Needed: the upper body half of a palm-sized quadcopter, 100,000 a year. It holds four motors upright and covers the electronics. Datum: floor under the craft's middle, z up, nose to −y, mm.
- Motors: Ø6 x 15, at x, y = ±23, tops at z = 23.2, each pulling up with 0.11 N.
- Propellers: Ø4 hubs reach down to z = 24.2. Blades sweep radius 21.4, lowest at z = 27.3.
- Lower half: seam at z = 16.2. At each pod's outer end its hook stands 5.75 from the motor axis and catches at z = 16.95, over ±29°. Its sleeves guide the motors up to z = 14.2, with about 0.15 a side, and its floors at z = 8, 0.2 under the motors, keep them from dropping out.
- Circuit board: top at z = 17. Screws 1.4 x 6 pass it 20.5 out on the diagonals, tips at z = 21.2.
- Nose: body 12.4 wide at the seam and 12.2 at its top, z = 21.5, from y = −11.65 to −18; flange 14.6 wide, 1 thick, centred at y = −12.15, top at z = 19.6.
- Switch knob: +x flank, y = 2.5, out to x = 14.7, up to z = 18.1, moved by fingertip.
- The 24 g craft falls 1.5 m.

Holding four motors parallel in a light body that gets dropped suits one ABS moulding with 0.95 walls, 1.05 in the canopy. It parts at the seam, and everything inside draws downward off one core, so the mould needs no slide.

Each motor enters from below a bore that narrows to 6.2, and stops at a lip with a Ø5 hole, which takes the thrust and clears the hub. Over the top 2.6 of the can, three crush ribs at 5.9 grip it, so the rest of the bore can stay loose. The core also forms the small window in each collar.

Ø3 bosses come down onto the board. Their 1.1 pilots give the screws 2.9 of full thread, and ribs tie them to the arms' walls. Tabs 0.35 proud and 0.6 high sit under the lower half's hooks. The nose's flange slides into two slotted blocks with flared mouths. A notch 6 wide and 2.2 high lets the switch knob out, about 0.5 proud of the flank, where a fingertip can push it. The canopy tops out at z = 27.1.

The part in FreeCAD (millimetres):

```python
"""Top shell."""

import FreeCAD as App
import Part
from FreeCAD import Vector
from math import cos, hypot, pi, radians, sin, sqrt, tan

SPACING = 46  # between neighbouring rotor axes
ARM = SPACING / sqrt(2)  # from the middle to a rotor axis
ARMS = (-45, -135, 135, 45)
SEAM = 16.2  # shell on frame
WALL = 0.95
DRAFT = 1.5
PLAY = 0.1  # a side, round what a moulding takes in
BAYS = [(-90, 14, 23, 22.4, 39, 36), (0, 14, 23, 21.2, 31, 40), (180, 14, 23, 21.2, 31, 40), (90, 18.6, 52, 19.2, 48, 29)]
CREASE_R = 0.8
ARM_END = ARM - 1.5
RIDGE = [(0, 24.8), (10, 24.2), (20, 22.7), (ARM_END, 21.2)]  # radius and height of the arms' tops
CANOPY = [(-16.3, 1.5, 20.8), (-15.3, 3.5, 22.7), (-12.5, 6.2, 24.4), (-7.6, 9.8, 25.9), (-2, 11.9, 26.9), (3.5, 12.3, 27.1), (8.5, 11.4, 26.1), (12.5, 9.6, 23.4), (15.5, 7.6, 20.2)]
CANOPY_FOOT, CANOPY_FULL = 18.5, 3.2
CANOPY_WALL = 1.05
FIN = [(2.6, 1.1, 22.2), (4.9, 1.4, 25), (8.5, 1.6, 26.1), (12.5, 1.8, 25.9), (16, 1.8, 24.1), (18.2, 1.6, 20.2)]
FIN_FOOT, FIN_FULL, FIN_X, FIN_SPLAY = 18.8, 6, 11.7, 4
MOTOR_D = 6
MOTOR_L = 15
MOTOR_FOOT = 8.2
MOTOR_TOP = MOTOR_FOOT + MOTOR_L
SOCKET_D = MOTOR_D + 2 * PLAY
GRIP_D, GRIP_L, GRIP_R = MOTOR_D - 0.1, 2.6, 0.5  # three crush ribs in the collar
POD_R, POD_ARC, POD_CORNER = 5.6, 50, 1.2
POD_FLANK = [(1.5, 6.1), (-1.6, 6.1), (-4.5, 3)]
SHOULDER_Z, SHOULDER_SLOPE, SHOULDER_R = 20.6, 30, 0.7
LUG_W, LUG_R, LUG_TOP = 3, 5.9, 20.4
COLLAR_D, COLLAR_TOP, COLLAR_HOLE = 8.3, 25, 5
COLLAR_WINDOW_W, COLLAR_WINDOW_TOP = 3.6, 22
TAB_OUT, TAB_H, TAB_ANGLE = 0.35, 0.6, 18
SCREW_AT = 20.5
SCREW_L = 6
SCREW_SEAT = 15.2
BOSS_D = 3
PILOT_D = 1.1
RIB_T = 1.05
NOSE_Z, NOSE_HALF = (9, SEAM, 21.5), (5.5, 6.2, 6.1)  # bottom, widest, top
NOSE_CORNER = (0.8, 2)
NOSE_FRONT = -18
NOSE_BACK = -11.65
FLANGE_T = 1
FLANGE_OUT = 1.1
FLANGE_Z = (10.2, 19.6)
FLANGE_HALF = NOSE_HALF[1] + FLANGE_OUT
BOARD_T = 0.8
BOARD_TOP = SEAM + BOARD_T
SWITCH_AT = (10.6, 2.5)
SWITCH_NOTCH_W = 6
SWITCH_NOTCH_TOP = 18.4
UP = Vector(0, 0, 1)


def slope(angle):
    return tan(radians(angle))


def on_arms(shape, radius=ARM):
    """Copies of a shape, one on each arm, their x pointing outward."""
    return [shape.translated(Vector(radius, 0, 0)).rotated(Vector(), UP, a) for a in ARMS]


def midpoint(edge):
    return edge.valueAt((edge.FirstParameter + edge.LastParameter) / 2)


def turned(points, half_angle=180):
    """The solid that the closed line of (radius, z) sweeps about z, to both sides of x."""
    line = [Vector(r, 0, z) for r, z in points]
    face = Part.Face(Part.makePolygon(line + line[:1]))
    return face.rotated(Vector(), UP, -half_angle).revolve(Vector(), UP, 2 * half_angle)


def rectangle(x, y, z, length, width):
    """A level rectangle round (x, y, z)."""
    a, b = length / 2, width / 2
    return Part.makePolygon([Vector(x + i * a, y + j * b, z) for i, j in ((-1, -1), (1, -1), (1, 1), (-1, 1), (-1, -1))])


def outline(corners, tip=None):
    """A closed line round corners of (point, radius); with a tip, an arc through it closes the line."""
    rounds = []
    for k, (point, radius) in enumerate(corners):
        u = (corners[k - 1][0] - point).normalize()
        v = (corners[(k + 1) % len(corners)][0] - point).normalize()
        half = u.getAngle(v) / 2
        middle = point + (u + v).normalize() * (radius / sin(half) - radius)
        rounds.append((point + u * (radius / tan(half)), middle, point + v * (radius / tan(half))))
    edges = []
    for k, (start, middle, end) in enumerate(rounds):
        if corners[k][1]:
            edges.append(Part.Arc(start, middle, end).toShape())
        following = rounds[(k + 1) % len(rounds)][0]
        if tip is not None and k == len(rounds) - 1:
            edges.append(Part.Arc(end, tip, following).toShape())
        else:
            edges.append(Part.LineSegment(end, following).toShape())
    return Part.Wire(edges)


def drafted(xs, ys, z0, z1, angle=1):
    """A block between xs and ys at z0 that narrows toward z1."""
    sections = []
    for z, less in ((z0, 0), (z1, 2 * abs(z1 - z0) * slope(angle))):
        sections.append(rectangle(sum(xs) / 2, sum(ys) / 2, z, abs(xs[1] - xs[0]) - less, abs(ys[1] - ys[0]) - less))
    return Part.makeLoft(sections, True, True)


def about(middle, width):
    return middle - width / 2, middle + width / 2


def arch(y, half, top, foot, full):
    """A section across y that stands on foot; full is 2 for an ellipse, 6 for nearly square."""
    turns = [pi * k / 12 for k in range(13)]
    reach = [(abs(cos(t)) ** full + abs(sin(t)) ** full) ** (-1 / full) for t in turns]
    points = [Vector(half * r * cos(t) * (1 - 0.08 * r * sin(t)), y, foot + (top - foot) * r * sin(t)) for r, t in zip(reach, turns)]
    curve = Part.BSplineCurve()
    curve.interpolate(Points=points, Parameters=[float(k) for k in range(13)])
    return Part.Wire([curve.toShape(), Part.LineSegment(points[-1], points[0]).toShape()])


def hump(rows, foot, full, inset, count):
    """A smooth body along y through rows of (y, half width, top), thinner by inset all round."""
    guide = Part.BSplineCurve()
    guide.interpolate(Points=[Vector(half, y, top) for y, half, top in rows])
    length = guide.length()
    sections = []
    for k in range(count + 1):
        at, way = guide.getD1(guide.parameterAtDistance(length * k / count, guide.FirstParameter))
        half, top = at.x - inset * hypot(1, way.x / way.y), at.z - inset * hypot(1, way.z / way.y)
        if half > 0.5 and top > foot + 0.5 and at.y > rows[0][0] + 2.5 * inset - 0.01:
            sections.append(arch(at.y, half, top, foot - inset, full))
    return Part.makeLoft(sections, True, False, False, 8)


def pod_plan(inset, z):
    """A pod's outline at height z; it narrows away from the seam."""
    inset += abs(z - SEAM) * slope(DRAFT)
    side = [(POD_R * cos(radians(POD_ARC)), POD_R * sin(radians(POD_ARC))), *POD_FLANK]
    line = [Vector(x, y, z) for x, y in side] + [Vector(x, -y, z) for x, y in side[::-1]]
    corners = []
    for before, point, after in zip(line, line[1:], line[2:]):
        u, v = (before - point).normalize(), (after - point).normalize()
        radius = POD_CORNER - inset / 2 if -2 < point.x < 2 else 0
        corners.append((point + (u + v) * (inset / sin(u.getAngle(v))), radius))
    x, y = [(1 - inset / POD_R) * c for c in side[0]]
    return outline([(Vector(x, y, z), 0), *corners, (Vector(x, -y, z), 0)], Vector(POD_R - inset, 0, z))


def shell_pod(inset):
    """Base, shoulder, lugs, collar and tab of the top shell round one motor."""
    shoulder = [(r, SHOULDER_Z - inset / cos(radians(SHOULDER_SLOPE)) - (r - COLLAR_D / 2) * slope(SHOULDER_SLOPE)) for r in (8, 2)]
    pod = Part.makeLoft([pod_plan(inset, SEAM), pod_plan(inset, COLLAR_TOP)], True, True)
    pod = pod.common(turned([(0, SEAM), (8, SEAM), *shoulder, (0, shoulder[1][1])]))
    if inset:
        return pod

    rim = [e for e in pod.Edges if min(v.Z for v in e.Vertexes) > SEAM + 1 and hypot(midpoint(e).x, midpoint(e).y) > COLLAR_D / 2]
    pod = pod.makeFillet(SHOULDER_R, rim)

    sections = []
    for z, less in ((SEAM + 1, 0), (LUG_TOP, (LUG_TOP - SEAM - 1) * slope(DRAFT))):
        x, y = LUG_W / 2 - less, LUG_R - less
        sections.append(outline([(Vector(i * x, j * y, z), 0.9 - less) for i, j in ((-1, -1), (1, -1), (1, 1), (-1, 1))]))
    lugs = Part.makeLoft(sections, True, True)
    lugs = lugs.makeFillet(0.4, [e for e in lugs.Edges if e.BoundBox.ZMin > LUG_TOP - 0.01])

    collar = Part.makeCone(COLLAR_D / 2 + 0.06, COLLAR_D / 2 - 0.07, COLLAR_TOP - SHOULDER_Z + 1, Vector(0, 0, SHOULDER_Z - 1))
    collar = collar.makeFillet(0.5, [e for e in collar.Edges if e.BoundBox.ZMin > COLLAR_TOP - 0.01])

    tab = turned([(POD_R - 0.5, SEAM), (POD_R + TAB_OUT, SEAM), (POD_R + TAB_OUT, SEAM + TAB_H), (POD_R - 0.5, SEAM + TAB_H)], TAB_ANGLE)
    return pod.fuse(lugs).fuse(collar).fuse(tab).removeSplitter()


def shell_skin(inset=0):
    """The top shell as one solid; inset by WALL, the room inside it."""
    points = [Vector(r, 0, z - inset) for r, z in RIDGE]
    ridge = Part.BSplineCurve()
    ridge.interpolate(Points=points, InitialTangent=Vector(1, 0, 0), FinalTangent=Vector(1, 0, -0.1))
    rest = Part.makePolygon([points[-1], Vector(ARM_END, 0, SEAM), Vector(0, 0, SEAM), points[0]])
    skin = Part.Face(Part.Wire([ridge.toShape(), *rest.Edges])).revolve(Vector(), UP, 360)
    for way, waist, radius, crease, crease_radius, roof in BAYS:
        bay = Part.makeCone(radius + inset, radius + inset + 12 * slope(DRAFT), 12, Vector(waist + radius, 0, SEAM))
        skin = skin.cut(bay.rotated(Vector(), UP, way))
        low = crease_radius + inset / sin(radians(roof)) - 4 / slope(roof)
        bay = Part.makeCone(low, low + 12 / slope(roof), 12, Vector(waist + crease_radius, 0, crease - 4))
        skin = skin.cut(bay.rotated(Vector(), UP, way))
    if not inset:
        skin = skin.makeFillet(CREASE_R, [e for e in skin.Edges if e.Length > 25 and SEAM + 1 < midpoint(e).z < 22.6])
    skin = skin.fuse(hump(CANOPY, CANOPY_FOOT, CANOPY_FULL, CANOPY_WALL * bool(inset), 16))
    fin = hump(FIN, FIN_FOOT, FIN_FULL, inset, 10)
    skin = skin.fuse([fin.rotated(Vector(), UP, -side * FIN_SPLAY).translated(Vector(side * FIN_X, 0, 0)) for side in (1, -1)])
    return skin.fuse(on_arms(shell_pod(inset))).removeSplitter()


def nose_face(y, grow):
    """The nose seen from ahead, at y."""
    zs = (NOSE_Z[0] - grow, NOSE_Z[1], NOSE_Z[2] + grow)
    radii = (max(NOSE_CORNER[0] + grow, 0.3), 0, NOSE_CORNER[1] + grow)
    side = [(half + grow, z, r) for half, z, r in zip(NOSE_HALF, zs, radii)]
    return Part.Face(outline([(Vector(x, y, z), r) for x, z, r in side] + [(Vector(-x, y, z), r) for x, z, r in side[::-1]]))


def nose_notch():
    return nose_face(NOSE_BACK, PLAY).extrude(Vector(0, NOSE_FRONT - NOSE_BACK, 0))


def flange_slot():
    sections = []
    for z, play in ((SEAM, 0.45), (BOARD_TOP, 0.4), (BOARD_TOP + 0.6, PLAY + 0.02), (FLANGE_Z[1] + 0.2, PLAY - 0.01)):
        sections.append(rectangle(0, NOSE_BACK - FLANGE_T / 2, z, 2 * (FLANGE_HALF + play), FLANGE_T + 2 * play))
    return Part.makeLoft(sections, True, True)


def collar_window():
    return drafted((2, COLLAR_D / 2 + 0.15), about(0, COLLAR_WINDOW_W + 0.1), SEAM + 1, COLLAR_WINDOW_TOP)


def switch_notch():
    return drafted((12, 16), about(SWITCH_AT[1], SWITCH_NOTCH_W), SEAM, SWITCH_NOTCH_TOP, 3)


def collar_bore():
    r, lip, grip = SOCKET_D / 2, COLLAR_HOLE / 2, MOTOR_TOP - GRIP_L
    bore = turned([(0, SEAM), (r + 0.13, SEAM), (r, MOTOR_TOP), (lip + 0.05, MOTOR_TOP), (lip, COLLAR_TOP), (0, COLLAR_TOP)])
    rib = turned([(0, grip), (GRIP_R / 2, grip), (GRIP_R, grip + 0.6), (GRIP_R, MOTOR_TOP), (0, MOTOR_TOP)])
    rib.translate(Vector(-GRIP_D / 2 - GRIP_R, 0, 0))
    return bore.cut([rib.rotated(Vector(), UP, a) for a in (0, 120, 240)])


def pilot_hole():
    r, floor = PILOT_D / 2, SCREW_SEAT + SCREW_L + 0.55
    return turned([(0, BOARD_TOP), (r + 0.2, BOARD_TOP), (r, BOARD_TOP + 0.2), (r, floor), (0, floor)])


def shell_room():
    """All that is hollow in the top shell."""
    # Screw bosses, tied to the arms' walls
    boss = turned([(0, BOARD_TOP), (BOSS_D / 2, BOARD_TOP), (BOSS_D / 2 + 0.12, COLLAR_TOP), (0, COLLAR_TOP)])
    boss = boss.fuse(drafted(about(0, RIB_T), about(0, 14), COLLAR_TOP, BOARD_TOP + 1.5, 0.6))
    solid = on_arms(boss, SCREW_AT)
    # Slotted blocks that take the nose's flange
    for side in (1, -1):
        solid.append(drafted((side * (NOSE_HALF[1] - 0.1), side * (FLANGE_HALF + 1.4)), (-16, NOSE_BACK + 1.4), COLLAR_TOP, BOARD_TOP, 0.6))
    return shell_skin(WALL).cut(solid)


def shell_openings():
    """Notches for nose and switch, the motors' sockets with their windows, and the screws' pilot holes."""
    socket = collar_bore().fuse(collar_window())
    return nose_notch().fuse([switch_notch(), flange_slot(), *on_arms(socket), *on_arms(pilot_hole(), SCREW_AT)])


shell = shell_skin().cut(shell_room()).cut(shell_openings())

result = shell.removeSplitter()
Part.show(result)
```
